A 68 g toy quadcopter drops into this hull to run on smooth floors and fresh water. Heights are from the aircraft's seam plane, positions from a point between its rotors. Two front rings at x ±35, y 35 have their lower edge at -2.6 mm, 26.95 mm in outer radius, and widen to 29.2 mm at +4.5. Their fans blow down, up to 0.27 N each. The star-shaped belly reaches -10.5 mm, with x ±37.5, y 40.3 to -55.5 and 30 mm scallops round the rotors. A battery block reaches -17.2; it is 31 mm wide from y -21 to 16.8, and its nose, 15.6 mm wide, runs on to 21.5. Two upright rear rings at x ±36, y -39 reach -29.2 and their blades -25.5; they blow astern. Gussets up to 2.4 mm wide join front rings to belly. The hull must stay afloat when swamped, weigh under 30 g, fit 200 x 200 mm and release at about 10 N. We need 100,000 a year.

Staying afloat when swamped rules out trapped air, so the hull is solid bead foam, fused by steam in a mould. At 35 g/l its roughly 453 cm³ weigh 16 g.

The bottom lies 37.5 mm below the seam plane. With an expected draught of 7 mm the rear blades stay 4 to 5 mm above the water. The trough round the rear rings is open astern for their air, and its floor passes 1.3 mm under them.

Each well carries its ring on a ledge and leaves 0.5 mm round the wall. Its rim, at +3.5, stands 0.5 mm outside the ring's widest 29.2 mm. A rim 0.8 mm narrower in radius would leave only 0.05 mm beside the ring's flare, less than the foam's scatter of 0.5 mm, and a ring might rest on the rim instead of the ledge. Three ribs, 8 mm wide, overlap the ring by 0.8 mm and hold it by squeeze alone. Belly and gussets get 0.5 mm of room at each side, so that the rings locate the aircraft. Between each well and the corner of the battery's recess, near x ±14.5, y 15.7, a fully round well would leave only 2.3 to 2.8 mm of foam, too thin for beads some 3 mm across. So the well has a flat there, 2.1 mm deep at its top, which runs from -3.6 down and makes the foam at least 4 mm thick. It begins 1 mm under the ledge to clear the ring's spokes, so only the ledge's edge, 1 mm high, stays thinner. The flat takes at most 2% of the well's section from the air.

Underneath, a flat sole about 6.5 mm wide encloses a plenum 2 mm deep, and 5 mm deep where the wells feed it. The bow is raked 22°.

The model, in build123d:

```python
"""Hull. x is the craft's right, y is forward, and z = 0 is the hull's bottom, 37.5 below the seam plane."""

import functools
import math
from build123d import *

SIDES = (-1, 1)
DRAFT = 1
FRAME_WALL = 0.85
FAR = 130  # beyond every piece
SEAM_Z = 37.5  # seam of frame and canopy, and height of the fold axis
FRONT_X, FRONT_Y = 35, 35  # front rotors
REAR_X, FOLD_Y = 36, -39  # rear rotors
FRONT_SPOKE = 35  # the front ducts' wide spokes point inward and this far aft
RING_R, RING_LOW = 26.1, -2.6
LIP_R = 29.2
SCALLOP_R, NOSE_Y, TAIL_Y, WING_X = 30, 40.3, -55.5, 37.5
DROOP_Z = 34.3
TUB_DRAFT, TUB_Z, TUB_ROUND, TUB_CORNER, CHIN, TAIL_CHIN = 2, 27, 2.2, 2.4, 5.5, 3
WEBS = [(-35, 1.8, -6.5, 0), (5, 2.2, -5.2, 0), (28, 1.2, -5.2, 0), (54, 2.4, -7.8, DROOP_Z - SEAM_Z)]
PACK_W = 27.4
PACK_L = 35.4
PACK_Y = -2
PACK_NOSE_W = 15.6
PACK_NOSE_L = 4.5
PACK_ENDS = {-1: PACK_Y - PACK_L / 2, 1: PACK_Y + PACK_L / 2 + PACK_NOSE_L}
PACK_LIP = (10, 1.3, 1.1)  # at both ends, for finger and thumb: width, how far proud, height
BAY_PLAY = 0.2
LATCH_T = 1.5
LATCH_TIP = 20.3
STERN_Y, DECK_Z, WAIST_Z, STERN_ROUND, SCOOP_ROUND = -63.5, 32.6, 20, 1.5, 2
GUNWALE = [(71.5, -67), (80.4, -45), (85.4, -25), (87.4, -5), (86.2, 15), (81.4, 36), (73.5, 55), (63.6, 70), (50.4, 85), (35, 97), (18, 105.2), (0, 108)]
TUCK = [10.3, 9.2, 9, 9, 8.6, 7.5, 5.3, 3, 1.5, 1.2, 1.2, 1.2]  # how far the foot lies inside each of those points
BILGE = [(0, 1), (2, 0.76), (12, 0.17)]  # z, and share of the tuck
HULL_LEVELS = [(WAIST_Z, 0), (24, 0.4), (33.4, 10.6)]  # z, and how far inside the gunwale
DECK_LINE = [(-70, 27.6), (-45, 31), (-20, DECK_Z), (45, DECK_Z), (70, 31.5), (112, 27.8)]  # y, z
HOOD_LEVELS, HOOD_TOP = [(26.5, 6.2), (35.2, 13)], 40.2
HOOD_CROWN = [(46, 46), (42, 55), (34, 61.5), (24, 67), (12, 71.5), (0, 73.5)]
COLLAR_R, COLLAR_Z, COLLAR_ROUND, COLLAR_DRAFT, COLLAR_END_X = 34.6, 41, 2.0, 5, 38.6
CHEVRON = [(16, 38), (16, 59.4), (0, 72.7)]
WELL_R, WELL_PLAY, WELL_CLEAR = 25.6, 0.5, 1.8  # the rim stands 0.5 outside the ring's lip
WELL_FLAT = (-136.6, 2.1)  # keeps the foam 4 thick beside the corner of the battery's recess: angle, and depth at its top
WELL_RIBS, WELL_RIB_W, WELL_GRIP = (-65, 25, 150), 8, 0.8  # three ribs squeeze each ring by more than the foam's scatter of 0.5, and let go at about 10 N in all
SCOOP_X, SCOOP_Y, SCOOP = 35, -38, [(31.6, 36), (30.4, 23), (26, 14), (17, 8.6), (5, 7)]  # radius, z
NOTCH, NOTCH_ROUND = [(19, -37.6), (35, -66)], 4
TREAD = [(41.6, -2.7), (51, -6.6), (59, -12.6), (65.6, -20), (70.4, -28.6), (72.6, -8), (72, 10), (68.6, 29), (41.6, 12)]
TREAD_DEPTH, RIB_W, RIB_ROUND, RIB_BOW = 1.3, 3.5, 0.7, 400
RIBS = [(47.1, -1.4, 1.4), (54.5, -4.6, 5.2), (61.2, -9.4, 10.6), (68.2, -17.6, 19.4)]  # x, from y, to y
POCKET_PLAY = 0.5  # round the belly in its recess
SOLE_W, PLENUM_H, PLENUM_Y, PLENUM_R, PLENUM_DRAFT = 6.5, 2, 68, 4, 20
FEED_X, FEED_Y, FEED_H, FEED_R = 63, (4, 40), 5, 12  # the plenum is deeper where the lift air leaves the wells
BOW_RAKE_Y, BOW_RAKE = 74, 22  # it draws 7, and the water stays 4.5 under the rear blades' tips


def lean(height, angle=DRAFT):
    return height * math.tan(math.radians(angle))


def level(x, y, z0, z1):
    """The plane at z0 that faces z1."""
    return Plane((x, y, z0), x_dir=(1, 0, 0), z_dir=(0, 0, 1 if z1 > z0 else -1))


def post(x, y, z0, z1, d, angle=DRAFT):
    """A round boss or hole, d across at z0, narrowing toward z1."""
    plane, h = level(x, y, z0, z1), abs(z1 - z0)
    return Solid.make_cone(d / 2, d / 2 - lean(h, angle), h, plane) if angle else Solid.make_cylinder(d / 2, h, plane)


def pad(x0, x1, y0, y1, z0, z1, r=0, angle=DRAFT):
    """A block or pocket with this outline at z0, narrowing toward z1."""
    plane = level((x0 + x1) / 2, (y0 + y1) / 2, z0, z1)
    with BuildPart() as block:
        with BuildSketch(plane):
            RectangleRounded(abs(x1 - x0), abs(y1 - y0), r) if r else Rectangle(abs(x1 - x0), abs(y1 - y0))
        extrude(amount=abs(z1 - z0))
        if angle:
            draft(block.faces().sort_by(Axis.Z)[1:-1], plane, angle)
    return block.part


def prism(points, plane, half=FAR, inset=0):
    """A polygon drawn on the plane and run through it both ways."""
    with BuildPart() as bar:
        with BuildSketch(plane):
            with BuildLine():
                Polyline(*points, close=True)
            make_face()
            if inset:
                offset(amount=-inset, kind=Kind.INTERSECTION)
        extrude(amount=half, both=True)
    return bar.part


def turning(profile):
    """A polygon of (radius, z) revolved about z."""
    with BuildPart() as body:
        with BuildSketch(Plane.XZ):
            with BuildLine():
                Polyline(*profile, close=True)
            make_face()
        revolve(axis=Axis.Z)
    return body.part


def both_halves(points):
    """A right-hand run of points, followed by its mirror image."""
    return [*points, *((-x, v) for x, v in reversed(points) if x)]


def turned(shape, *angles):
    return [Rot(0, 0, a) * shape for a in angles]


def edges_at(shape, points):
    return [min(shape.edges(), key=lambda e: (e @ 0.5 - Vector(p)).length) for p in points]


def creases(shape, angle):
    """The edges at which two faces meet at more than the angle."""
    normals = {}
    for face in shape.faces():
        for edge in face.edges():
            normals.setdefault(edge, []).append(face.normal_at(edge @ 0.5))
    return ShapeList(e for e, n in normals.items() if len(n) == 2 and n[0].get_angle(n[1]) > angle)


def front_duct_at(side):
    return Location((side * FRONT_X, FRONT_Y, SEAM_Z), (0, 0, 90 + side * (90 + FRONT_SPOKE)))


def scallops(r0, z0, z1, angle):
    """What the four ducts take out of the body: radius r0 at z0, less toward z1."""
    return [pad(side * (x - r0), side * FAR, y - way * r0, way * FAR, z0, z1, r0, angle)
            for side in SIDES for x, y, way in ((FRONT_X, FRONT_Y, 1), (REAR_X, FOLD_Y, -1))]


def corners(z, nose, tail):
    """Near the body's eight upright corners."""
    right = (FRONT_X - SCALLOP_R, nose), (WING_X, FRONT_Y - SCALLOP_R), (WING_X, FOLD_Y + SCALLOP_R), (REAR_X - SCALLOP_R, tail)
    return [(side * x, y, z) for side in SIDES for x, y in right]


@functools.cache
def tub(inset=0.0):
    """The frame's belly, or with an inset the room in it; it runs on above the seam."""
    top, over = SEAM_Z + 3, 3 / (SEAM_Z - TUB_Z)
    with BuildPart() as belly:
        add(prism([(NOSE_Y + CHIN * over, top), (NOSE_Y - CHIN, TUB_Z), (TAIL_Y + TAIL_CHIN, TUB_Z), (TAIL_Y - TAIL_CHIN * over, top)], Plane.YZ, inset=inset))
        add(prism(both_halves([(WING_X - 0.5, TUB_Z - 2), (WING_X + 0.4, top + 2)]), Plane.XZ, inset=inset), mode=Mode.INTERSECT)
        add(scallops(SCALLOP_R + inset + lean(SEAM_Z - TUB_Z + 2, TUB_DRAFT), TUB_Z - 2, top + 2, TUB_DRAFT), mode=Mode.SUBTRACT)
        fillet(edges_at(belly.part, corners((top + TUB_Z) / 2, NOSE_Y - CHIN / 3, TAIL_Y + TAIL_CHIN / 3)), TUB_CORNER - inset)
        fillet(belly.faces().sort_by(Axis.Z)[0].edges(), TUB_ROUND - inset)
    return belly.part


def horseshoe(points, z, inset=0.0):
    """A level outline through a half's points and their mirror images, closed straight across at the back. inset: one, or one for each point."""
    spots = [Vector(x, y, z) for x, y in both_halves(points)]
    curve = Edge.make_spline(spots)
    if inset:
        insets = [*inset, *inset[-2::-1]] if isinstance(inset, list) else [inset] * len(spots)
        curve = Edge.make_spline([p + Vector(0, 0, 1).cross(curve % curve.param_at_point(p)) * by for p, by in zip(spots, insets)])
    return Wire([curve, Edge.make_line(curve @ 1, curve @ 0)])


def scoop():
    """The trough in which the rear ducts turn: two bowls, open astern."""
    floor = SCOOP[-1][1]

    def flank(centre, stretch):
        """From the rim down to the floor."""
        return Spline(*((centre + stretch * r, z) for r, z in SCOOP), tangents=((-0.06, -1), (-1, 0)))

    with BuildPart() as trough:
        with BuildSketch(Plane.XZ.offset(-SCOOP_Y)) as half:
            with BuildLine():
                side = flank(SCOOP_X, 1)
                Polyline(side @ 1, (SCOOP_X, floor), (SCOOP_X, (side @ 0).Y), side @ 0)
            make_face()
        revolve(axis=Axis((SCOOP_X, SCOOP_Y, 0), (0, 0, 1)), revolution_arc=180)
        extrude(half.sketch, amount=40, dir=(0, -1, 0))
        with BuildSketch(Plane.YZ):
            with BuildLine():
                side = flank(SCOOP_Y, 0.5)
                Polyline(side @ 1, (SCOOP_Y - 40, floor), (SCOOP_Y - 40, (side @ 0).Y), side @ 0)
            make_face()
        extrude(amount=SCOOP_X, dir=(1, 0, 0))
        mirror(about=Plane.YZ)
    return trough.part


def stern_cut(grow=0.0, angle=1.5):
    """All that lies astern of the transom and in the notch between the floats. With grow, so much more."""
    (x0, y0), (x1, y1) = NOTCH
    x_float = x0 + (x1 - x0) * (STERN_Y - y0) / (y1 - y0)
    with BuildPart() as cut:
        with BuildSketch(Plane.XY.offset(-2)) as plan:
            with BuildLine():
                Polyline(*both_halves([(FAR, -FAR), (FAR, STERN_Y), (x_float, STERN_Y), (x0, y0)]), close=True)
            make_face()
            fillet([v for v in plan.vertices() if abs(v.X) < FAR - 1], NOTCH_ROUND)
            if grow:
                offset(amount=grow)
        extrude(amount=FEED_H if grow else DECK_Z + 4, dir=(0, 0, 1))
        draft(cut.faces().sort_by(Axis.Z)[1:-1], Plane.XY.offset(-1), -angle)
    return cut.part


def well():
    """The right lift well: it guides the ring's wall, grips it by three ribs and carries it on a ledge."""
    seat, wall = SEAM_Z + RING_LOW, RING_R + FRAME_WALL
    bore, grip = wall + WELL_PLAY, wall - WELL_GRIP
    room = turning([(0, -1), (WELL_R - lean(seat + 1), -1), (WELL_R, seat), (bore, seat), (bore + lean(-RING_LOW), SEAM_Z),
                    (LIP_R - 0.1, COLLAR_Z - 0.5), (LIP_R + WELL_CLEAR, COLLAR_Z + 1), (0, COLLAR_Z + 1)])
    rib = prism([(grip, seat - 0.5), (grip + lean(-RING_LOW), SEAM_Z - 0.4), (bore + 0.8, SEAM_Z + 1.2), (bore + 0.8, seat - 0.5)], Plane.XZ, WELL_RIB_W / 2)
    angle, depth = WELL_FLAT
    near, far, top = WELL_R - depth, WELL_R + 1, seat - 1  # its top clears the ring's spokes
    flat = prism([(near - lean(top + 2, 2), -2), (near, top), (far, top), (far, -2)], Plane.XZ)
    return Pos(FRONT_X, FRONT_Y) * (room - [*turned(rib, *WELL_RIBS), *turned(flat, angle)])


def tread():
    """The sunk panel in the right side deck, less its four ribs."""
    with BuildPart() as panel:
        with BuildSketch(Plane.XY.offset(DECK_Z - TREAD_DEPTH)):
            with BuildLine():
                Spline(*TREAD[:5])
                Spline(*TREAD[4:8])
                Polyline(*TREAD[7:], TREAD[0])
            make_face()
            for x, y0, y1 in RIBS:
                arc = Edge.make_three_point_arc((x - y0 ** 2 / RIB_BOW, y0), (x, 0), (x - y1 ** 2 / RIB_BOW, y1))
                SlotArc(arc, RIB_W, mode=Mode.SUBTRACT)
        extrude(amount=2 * TREAD_DEPTH, dir=(0, 0, 1))
    return panel.part


def collar(side):
    with BuildPart() as ring:
        add(post(side * FRONT_X, FRONT_Y, DECK_Z - 4, COLLAR_Z, 2 * COLLAR_R, COLLAR_DRAFT))
        fillet(ring.edges().group_by(Axis.Z)[-1], COLLAR_ROUND)
    return ring.part


def crown():
    """Hood, chevron and the two collars, which rise from the deck."""
    with BuildPart() as top:
        add(Solid.make_loft([*(horseshoe(GUNWALE[6:], z, inset) for z, inset in HOOD_LEVELS), horseshoe(HOOD_CROWN, HOOD_TOP)], ruled=True))
        with BuildSketch(Plane.XY.offset(DECK_Z - 2)):
            with BuildLine():
                Polyline(*both_halves(CHEVRON), close=True)
            make_face()
        extrude(amount=COLLAR_Z - DECK_Z + 2, taper=2, dir=(0, 0, 1))
        add([collar(side) for side in SIDES])
        add(pad(-COLLAR_END_X, COLLAR_END_X, -20, NOSE_Y + 1.5, COLLAR_Z + 1, SEAM_Z + RING_LOW, angle=3), mode=Mode.SUBTRACT)
    return top.part


def battery_room():
    """Under the belly's recess: round the bay's skirt and latches, and round the module's nose. It opens astern, and drains there."""
    grow, floor = BAY_PLAY + FRAME_WALL + POCKET_PLAY, LATCH_TIP - POCKET_PLAY
    w, nose = PACK_W / 2 + BAY_PLAY + LATCH_T + POCKET_PLAY, PACK_NOSE_W / 2 + POCKET_PLAY
    return [pad(-w, w, PACK_ENDS[-1] - grow - 8, PACK_Y + PACK_L / 2 + grow, floor, COLLAR_Z, 5, -1),
            pad(-nose, nose, PACK_Y, PACK_ENDS[1] + PACK_LIP[1] + POCKET_PLAY, floor, TUB_Z, 2.5, -1)]


@functools.cache
def cushion():
    """The plenum inside the sole on which the craft slides. Both wells open into it, so it traps no air that the craft needs afloat."""
    levels = [(z, [tuck + SOLE_W + lean(z, PLENUM_DRAFT) for tuck in TUCK]) for z in (-1, PLENUM_H)]
    with BuildPart() as plenum:
        add(Solid.make_loft([horseshoe(GUNWALE, z, inset) for z, inset in levels], ruled=True))
        add(prism([(PLENUM_Y + lean(1, PLENUM_DRAFT), -1), (PLENUM_Y - lean(FEED_H, PLENUM_DRAFT), FEED_H), (FAR, FEED_H), (FAR, -1)], Plane.YZ), mode=Mode.SUBTRACT)
        add(stern_cut(SOLE_W, PLENUM_DRAFT), mode=Mode.SUBTRACT)
        fillet([e for e in creases(plenum.part, 30) if e.bounding_box().size.Z > PLENUM_H], PLENUM_R)
        add(pad(-FEED_X, FEED_X, *FEED_Y, PLENUM_H - 0.5, FEED_H, FEED_R, 45))
    return plenum.part


with BuildPart() as hull:
    bilge = [(z, [share * tuck for tuck in TUCK]) for z, share in BILGE]
    add(Solid.make_loft([horseshoe(GUNWALE, z, inset) for z, inset in (*bilge, *HULL_LEVELS)], ruled=True))
    add(prism([*DECK_LINE, (FAR, 50), (-FAR, 50)], Plane.YZ), mode=Mode.SUBTRACT)
    add([stern_cut(), scoop()], mode=Mode.SUBTRACT)
    rim = [e for e in creases(hull.part, 35) if (e @ 0.5).Z > WAIST_Z + 6.8 and abs((e @ 0.5).X) < SCOOP_X + SCOOP[0][0] + 1]
    fillet([e for e in rim if STERN_Y + 2 < (e @ 0.5).Y < 0], SCOOP_ROUND)
    stern = [e for e in creases(hull.part, 40) if (e @ 0.5).Y < NOTCH[0][1] + 2]
    fillet([e for e in stern if (e @ 0.5).Y < STERN_Y + 2 or (e @ 0.5).Z < WAIST_Z], STERN_ROUND)
    add([tread(), tread().mirror(Plane.YZ)], mode=Mode.SUBTRACT)
    rib_tops = [face for face in hull.faces().filter_by(Plane.XY) if face.area < 150 and face.center().Z > DECK_Z - 0.1]
    fillet([e for face in rib_tops for e in face.edges()], RIB_ROUND)
    add(crown())
    add(prism([(BOW_RAKE_Y, 0), (FAR, lean(FAR - BOW_RAKE_Y, BOW_RAKE)), (FAR, -1), (BOW_RAKE_Y, -1)], Plane.YZ), mode=Mode.SUBTRACT)
    add([cushion(), well(), well().mirror(Plane.YZ)], mode=Mode.SUBTRACT)
    add(tub(-POCKET_PLAY), mode=Mode.SUBTRACT)
    add(battery_room(), mode=Mode.SUBTRACT)
    for angle, width, low, _ in WEBS:  # room for the gussets
        notch = prism([(RING_R + 0.4, RING_LOW + 0.2), (SCALLOP_R + 0.2, low - 2 * POCKET_PLAY), (SCALLOP_R + 1, low - 2 * POCKET_PLAY), (SCALLOP_R + 1, RING_LOW + 0.2)],
                      Plane.XZ, width / 2 + POCKET_PLAY)
        add([front_duct_at(side) * Rot(0, 0, side * angle) * notch for side in SIDES], mode=Mode.SUBTRACT)

result = hull.part
```
